A drone's left outer wing slides off for transport, and this rib closes its inner end, 1 mm from the fixed wing. From the leading edge, aft and up, a 21.9 mm spar passes at 105, 13; a 9.8 mm incidence pin, 66 mm long and standing 50 proud, at 235, 3, with a cross screw in the fixed wing that locks the outer wing on, so that its glue in this rib takes any outward pull; a 12 mm connector at 205, 4, all three tilted 1.2° for the wing's dihedral; the section is 370 mm long and about 46 deep, its skins are 0.4 mm sheet ending at a rear wall 300 mm aft, and the aileron, hinged on a 2 mm pin that starts 310 aft and runs 6.3° forward on its way out, starts about 13 mm out. Twist of the wing at 4 g loads the incidence pin with about 40 N up or down; it works outdoors, and 40 are needed a year.

Three tilted bores, a closed aerofoil end and a hinge bearing belong in one piece, so the rib is printed in PA12 powder.

- **Flange:** 4 mm wide and flush with the upper and lower skins. It covers their raw edges and runs to the trailing edge. Round the nose a third sheet laps over both skins and stands 0.6 mm proud of the flange, so its end stays bare and must be deburred before the wing is handled. The closing web is 1.6 mm thick.
- **Spigot:** it reaches 14 mm into the wing with a 1.3 mm wall and gives the skins a glue face.
- **Bosses:** they run to the spigot's end, with 2.9 mm of wall round the spar and the pin at the root. The bores lean and the bosses don't, so the wall below them thins to 2.5 mm at the spigot's end. The pin is glued over 16 mm, and its 10.0 mm bore leaves room to align it while the glue is wet.
- **Tilt:** the bores for spar, pin and connector lean 1.2°, so the spar stays level while the wing rises.
- **Tail:** a short block behind the rear wall fills the gap up to the aileron. A 2.2 mm hole through it supports the hinge pin.

CAD program (FreeCAD, mm):

```python
"""Left root rib."""

import math
import FreeCAD as App
import Part
from FreeCAD import Vector

BOND = 0.18  # glue line
SKIN = 0.4
NOSE_R = 10
CHIN_SLOPE = 10
CHIN_R = 25
WALL_R = 1.4
WING_TOP = [(30, 26, 19, 30), (17, 48, 28, 60), (8, 72, 41, 120), (1, 114, 62, 250)]  # slope of a flat, its end at root and tip, the radius behind it
BACK_SLOPE = -4.5
BACK_R = 250
REAR_SLOPE = -8.5
HINGE_HALF = 9  # half the thickness of wing, tailplane and fins at their rear wall
FLANK = 0.028  # slope of their flat flanks
HINGE_GAP = 10
FLAP_CHORD = 60
EDGE_HALF = 1.25
HINGE_PIN = 2
AILERON_SEGMENT = 280
SPAN = 2800
CENTRE_HALF, JOINT_GAP, TIP_CAP, DIHEDRAL = 512, 1, 30, 1.2
PANEL = SPAN / 2 - CENTRE_HALF - JOINT_GAP - TIP_CAP
ROOT_BOX, TIP_BOX, TIP_LEAD = 300, 174, 32  # leading edge to rear wall; set-back of the tip
AILERON_SWEEP = math.degrees(math.atan((ROOT_BOX - TIP_LEAD - TIP_BOX) / PANEL))
AILERON_Y, ROOT_FLANGE, SPIGOT, SPIGOT_WALL = 429, 4, 14, 1.3
SPAR_X = 105
SPAR_Z = 13
OUTER_SPAR_D = 21.9
PIN_X = 235
PIN_Z = 3
PIN_D = 9.8
PIN_L = 66
PIN_OUT = 50
LOOM_Z = 4
WING_PLUG_X = 205
WING_PLUG_D = 12


def sin(a):
    return math.sin(math.radians(a))


def cos(a):
    return math.cos(math.radians(a))


def tan(a):
    return math.tan(math.radians(a))


def outline(runs):
    """A wire along a closed chain of runs in the XZ plane: two points are a line, three an arc."""
    edges = []
    for run in runs:
        points = [Vector(p.x, 0, p.y) for p in run]
        curve = Part.LineSegment(*points) if len(points) == 2 else Part.Arc(*points)
        edges.append(curve.toShape())
    return Part.Wire(edges)


def headings(line):
    return [Vector(b[0] - a[0], b[1] - a[1], 0).normalize() for a, b in zip(line, line[1:])]


def inward(heading):
    return Vector(heading.y, -heading.x, 0)


def set_in(line, inset):
    """The line that lies inset further in."""
    ways, rows = headings(line), []
    for (x, z, r), a, b in zip(line, ways[:1] + ways, ways + ways[-1:]):
        shift = (inward(a) + inward(b)) * (inset / (1 + a.dot(b)))
        rows.append((x + shift.x, z + shift.y, r and max(r + inset * math.copysign(1, a.cross(b).z), 0)))
    return rows


def rolled(line):
    """The flats and arcs along a line."""
    ways, runs, here = headings(line), [], Vector(line[0][0], line[0][1], 0)
    for (x, z, r), a, b in zip(line[1:], ways, ways[1:]):
        if r:
            reach = math.copysign(r, -a.cross(b).z)
            centre = Vector(x, z, 0) - a * (r * math.tan(a.getAngle(b) / 2)) + inward(a) * reach
            arc = [centre - inward(way) * reach for way in (a, (a + b).normalize(), b)]
            runs += [[here, arc[0]], arc]
            here = arc[-1]
        else:
            corner = Vector(x, z, 0)
            runs.append([here, corner])
            here = corner
    return runs + [[here, Vector(line[-1][0], line[-1][1], 0)]]


def meet(a, slope_a, b, slope_b):
    """Where the flats through two points cross."""
    x = (b[1] - a[1] + a[0] * tan(slope_a) - b[0] * tan(slope_b)) / (tan(slope_a) - tan(slope_b))
    return x, a[1] + (x - a[0]) * tan(slope_a)


def behind_nose(slope):
    """The point where the flat of this slope leaves the nose: above the chord if it rises."""
    return NOSE_R * (1 - abs(sin(slope))), math.copysign(NOSE_R * cos(slope), slope), 0


class Foil:
    """A section of flats and rolled corners with its nose at the origin. Share: how far out along the wing's taper."""

    def __init__(self, box, skin, share, sweep):
        self.box, self.lap, self.sweep = box, skin + BOND, sweep
        self.flank = math.degrees(math.atan(FLANK * cos(sweep)))
        self.chin = meet(behind_nose(-CHIN_SLOPE), -CHIN_SLOPE, (box, -HINGE_HALF), self.flank) + (CHIN_R,)
        rise = WING_TOP[0][0]
        top = [behind_nose(rise)]
        for slope, root, tip, r in WING_TOP:
            x = root + (tip - root) * share
            top.append((x, top[-1][1] + (x - top[-1][0]) * tan(slope), r))
        self.top = top[1:] + [meet(top[-1], BACK_SLOPE, (box, HINGE_HALF), REAR_SLOPE) + (BACK_R,)]
        self.nose = meet(behind_nose(rise), rise, self.chin, -CHIN_SLOPE) + (NOSE_R,)

    def wall(self, ahead=0):
        """Foot and top of the rear wall, or of a wall ahead of it."""
        x, (a, b, _) = self.box - ahead, self.top[-1]
        return (x, -HINGE_HALF - ahead * tan(self.flank), WALL_R), (x, HINGE_HALF + ahead * (b - HINGE_HALF) / (self.box - a), WALL_R)

    def closed(self, under, over, inset=0):
        """The wire round the section, whose rear the corners under and over give."""
        middle = (under[0][0], 0, 0)
        runs = rolled(set_in([middle, *under, self.chin, self.nose, *self.top, *over, middle], inset))
        return outline([[runs[-1][0], runs[0][1]], *runs[1:-1]])

    def inside(self, wall=0):
        """A rib's outline, or the room within a spigot's wall."""
        foot, top = self.wall(self.lap)
        return self.closed([foot], [top], self.lap + wall)

    def whole(self):
        """The outside, carried on to the trailing edge of the control surface."""
        edge = self.box + (HINGE_GAP + FLAP_CHORD) / cos(self.sweep)
        return self.closed([(edge, -EDGE_HALF, 0), (self.box, -HINGE_HALF, 0)], [(self.box, HINGE_HALF, 0), (edge, EDGE_HALF, 0)])


def panel_foil(y):
    """Section of the outer wing, y from its root."""
    return Foil(ROOT_BOX + (TIP_BOX - ROOT_BOX) * y / PANEL, SKIN, y / PANEL, AILERON_SWEEP)


def panel_body(y0, y1, section, *how):
    """Ruled from edge to edge. Section is the method of Foil that gives the wire."""
    ends = [section(panel_foil(y), *how).translated(Vector(TIP_LEAD * y / PANEL, y, 0)) for y in (y0, y1)]
    faces = [Part.Face(end) for end in ends]
    faces += [Part.makeRuledSurface(a, b) for a, b in zip(ends[0].Edges, ends[1].Edges)]
    body = Part.makeCompound(faces)
    body.sewShape()
    return Part.makeSolid(body)


AILERON_X = ROOT_BOX - AILERON_Y * tan(AILERON_SWEEP) + HINGE_GAP / cos(AILERON_SWEEP)
AILERON_HINGE = App.Placement(Vector(AILERON_X, AILERON_Y, 0), App.Rotation(Vector(0, 0, 1), AILERON_SWEEP))
AILERON_L = 3 * AILERON_SEGMENT


def make_root_rib():
    """Closes the right wing's root, and bears the aileron's hinge pin."""
    # flange, with the tail that stands on it beside the aileron
    tail = Part.makeBox(120, 40, 80, Vector(0.6 - HINGE_GAP, -AILERON_L / 2 - 1.5 - 40, -40))
    tail = tail.transformed(AILERON_HINGE.toMatrix())
    waste = Part.makeBox(450, 30, 70, Vector(-20, ROOT_FLANGE, -35)).cut(tail)
    rib = panel_body(0, 24, Foil.whole).cut(waste)

    # spigot
    rib = rib.fuse(panel_body(ROOT_FLANGE, ROOT_FLANGE + SPIGOT, Foil.inside))
    rib = rib.cut(panel_body(1.6, ROOT_FLANGE + SPIGOT + 1, Foil.inside, SPIGOT_WALL))

    # bosses for spar, pin and plug
    bosses = [
        Part.makeCylinder(r, ROOT_FLANGE + SPIGOT - 1, Vector(x, 1, z), Vector(0, 1, 0))
        for x, z, r in (
            (SPAR_X, SPAR_Z, OUTER_SPAR_D / 2 + 3),
            (PIN_X, PIN_Z, PIN_D / 2 + 3),
            (WING_PLUG_X, LOOM_Z, WING_PLUG_D / 2 + 1.5),
        )
    ]
    rib = rib.multiFuse(bosses).removeSplitter()

    # bores, tilted by the dihedral, and the hinge pin's hole
    along = Vector(0, cos(DIHEDRAL), -sin(DIHEDRAL))
    hinge = Vector(-sin(AILERON_SWEEP), cos(AILERON_SWEEP), 0)
    for r, length, start, way in (
        (OUTER_SPAR_D / 2 + 0.1, 60, Vector(SPAR_X, 0, SPAR_Z) - along * 30, along),
        (PIN_D / 2 + 0.1, PIN_L + 5, Vector(PIN_X, 0, PIN_Z) - along * PIN_OUT, along),
        (WING_PLUG_D / 2 + 0.1, 60, Vector(WING_PLUG_X, 0, LOOM_Z) - along * 30, along),
        (HINGE_PIN / 2 + 0.1, 1000, Vector(AILERON_X, AILERON_Y, 0) - hinge * 500, hinge),
    ):
        rib = rib.cut(Part.makeCylinder(r, length, start, way))
    return rib


piece = make_root_rib()

result = piece.mirror(Vector(0, 0, 0), Vector(0, 1, 0))
Part.show(result)
```
